This part passes the drive from an 8 mm axle to a bought model-car wheel. Distances run outward from the outer bearing's face.

1. The wheel has a 17 mm hexagonal recess, 6 mm deep, whose floor lies at 13 mm. A nut on the axle clamps wheel and hub against the bearing's inner ring, which is 10.6 mm outside. The outer ring must not be touched.
2. A 3 mm pin, 16 mm long, sits across the axle at 9.5 mm.
3. A fixed cap surrounds the axle out to 1.1 mm, with a 13.5 mm bore. Its screw heads reach 3.5 mm, from 10.2 mm radius outward.
4. Torque is 2.4 N m at stall, in both directions.
5. The hub must come off the axle by hand once the wheel and pin are out. The axle is 7.97 mm where the hub sits.

Make four a year.

The wheel wants a 17 mm hexagon, and bar is sold in that size. I saw lengths of 6061-T6 hexagon bar, then ream and turn them and face them to 13 mm.

The inner 4 mm is turned to a 10.4 mm nose. It presses only on the bearing's inner ring, turns inside the cap with 1.55 mm to spare, and starts the hexagon 0.5 mm beyond the screw heads.

A slot 3.3 mm wide and 6 mm deep crosses the outer face from flat to flat. It opens outward, so the hub goes on first and the pin is then pushed through the slot into the axle. The slot lies wholly inside the wheel's recess, so the fitted wheel traps the pin. At stall each slot flank takes 2.4/0.012 = 200 N on 4 × 3 mm, or 17 MPa.

The slot's floor stays 1 mm clear of the pin, so the nut clamps the hub on the bearing and not on the pin. The outer corners are turned to a cone, which leads the hexagon into the wheel.

The part in CadQuery (millimetres):

```python
"""Wheel hub. The nut clamps it against the inner ring; its slot takes the cross pin."""

import math

import cadquery as cq

OUTER_Y = 114
BEARING_BORE = 8
RING_D = 10.4
BEARING_SPAN = 19
HUB_AF, HUB_NOSE, HUB_FACE = 17, 4, 146  # the 17 mm hexagon of 1:8 model cars
HUB_Y = OUTER_Y + BEARING_SPAN
HUB_SLOT_W = 3.3
HUB_SLOT_H = 6


def turned(outline):
    """Revolves an outline of (diameter, z) points about the z axis."""
    section = cq.Workplane("XZ").polyline([(d / 2, z) for d, z in outline]).close()
    return section.revolve(360, (0, 0, 0), (0, 1, 0))


length, bore = HUB_FACE - HUB_Y, BEARING_BORE
corner = HUB_AF / math.sqrt(3)
hub = (
    cq.Workplane("XY")
    .polyline([(corner, 0), (corner / 2, HUB_AF / 2), (-corner / 2, HUB_AF / 2),
               (-corner, 0), (-corner / 2, -HUB_AF / 2), (corner / 2, -HUB_AF / 2)])
    .close()
    .extrude(length)
    .intersect(turned([(bore + 0.6, 0), (RING_D, 0), (RING_D, HUB_NOSE), (HUB_AF + 4, HUB_NOSE), (HUB_AF + 4, length - 2.5),
                       (HUB_AF - 1, length), (bore, length), (bore, 0.3)]))
    .copyWorkplane(cq.Workplane("XY", origin=(0, 0, length)))
    .rect(HUB_SLOT_W, HUB_AF)
    .cutBlind(-HUB_SLOT_H)
)

result = hub
```
